A thin steel strip, 32 x 0.1 mm, seals the slot of a linear axis and must be lifted over the moving table; this part carries it at each end of the table, so 1,000 are needed a year. Take x from the end of the table's neck and z from the saddle's top. The strip leaves the table level at z = 9 and must lie flat again at z = 4.5 by x = 24.8, where another guide presses it down. It may never bend tighter than 35 mm radius. The saddle has M3 threads at x = 7, 6 either side of the middle, and ends at x = 14; the second guide starts at x = 16. The slot is 24 wide. The strip slides at 500 mm/s for 5,000 km, dry, pressing with up to 14 N.

A dry strip sliding for 5,000 km wants a guide that is slippery and softer than itself, so the ramp is acetal. At 1,000 a year it is milled: the curve is cut as an outline with the piece on its side, which no mould has to pay for.

From a crest at z = 9 the top follows a 35 mm arc down to a slope of 19°, then runs straight. That slope leaves room for a second bend of the same radius before x = 24.8. The ramp is 14 long, as far as the saddle supports it, and 22 wide, which clears the slot by 1 mm on each side.

Two M3 heads sit in counterbores on 3 mm of plastic. Their tops lie at least 1.6 mm under the curve, so the strip never touches steel.

CAD program (FreeCAD, mm):

```python
"""Strip ramp."""

import math
import FreeCAD as App
import Part
from FreeCAD import Vector

TOP_Z = 55  # the face that the dust strip lies on
CLEARANCE = {2: 2.4, 3: 3.4, 4: 4.5}
COUNTERBORE = {2: 4.2, 3: 6, 4: 7.5}
RAIL_Z = 6.5  # floor of the rail's channel
STRIP_T = 0.1  # 276 MPa on the guides' radius, half of what its rounded and polished edges endure
STRIP_LIFT, STRIP_R, STRIP_SLOPE = 4.5, 35, 19  # its wave inside the carriage
GUIDE_H = 14
SADDLE_H = 30
SADDLE_Z = RAIL_Z + GUIDE_H
TABLE_Z = SADDLE_Z + SADDLE_H
NECK_L = 34
NECK_W = 22
RAMP_L, RAMP_SCREW_X, RAMP_SCREW_SPAN, RAMP_SCREW_SEAT = 14, 7, 12, 3
SLOPE = math.radians(STRIP_SLOPE)


def descent(start, lift, slope, up):
    """The strip comes down by lift: where its crest bend and its foot bend begin and end (x, z), at a height above its underside."""
    sin, cos = math.sin(math.radians(slope)), math.cos(math.radians(slope))
    both, crest, foot = 2 * STRIP_R + STRIP_T, STRIP_R + up, STRIP_R + STRIP_T - up
    end = start + both * sin + (lift - both * (1 - cos)) * cos / sin
    return [(start, lift + up), (start + crest * sin, lift - STRIP_R + crest * cos), (end - foot * sin, STRIP_R + STRIP_T - foot * cos), (end, up)]


def wave(up):
    """Its descent from the middle of the carriage."""
    return descent(NECK_L / 2, STRIP_LIFT, STRIP_SLOPE, up)


def ramp_outline():
    """The ramp's side (x, z): heel, crest, end of the crest's arc, tip, toe."""
    crest, slope = [(x - NECK_L / 2, z + TOP_Z - TABLE_Z) for x, z in wave(0)[:2]]
    return [(0, 0), crest, slope, (RAMP_L, slope[1] - (RAMP_L - slope[0]) * math.tan(SLOPE)), (RAMP_L, 0)]


heel, crest, slope, tip, toe = [Vector(x, -NECK_W / 2, z) for x, z in ramp_outline()]
middle = crest + Vector(STRIP_R * math.sin(SLOPE / 2), 0, STRIP_R * (math.cos(SLOPE / 2) - 1))
arc = Part.Arc(crest, middle, slope).toShape()
sides = Part.makePolygon([slope, tip, toe, heel, crest])
ramp = Part.Face(Part.Wire([arc] + sides.Edges)).extrude(Vector(0, NECK_W, 0))

for side in (-1, 1):
    y = side * RAMP_SCREW_SPAN / 2
    hole = Part.makeCylinder(CLEARANCE[3] / 2, crest.z + 1, Vector(RAMP_SCREW_X, y, -1))
    counterbore = Part.makeCylinder(COUNTERBORE[3] / 2, crest.z - RAMP_SCREW_SEAT, Vector(RAMP_SCREW_X, y, RAMP_SCREW_SEAT))
    ramp = ramp.cut(hole.fuse(counterbore))

result = ramp.removeSplitter()
Part.show(result)
```
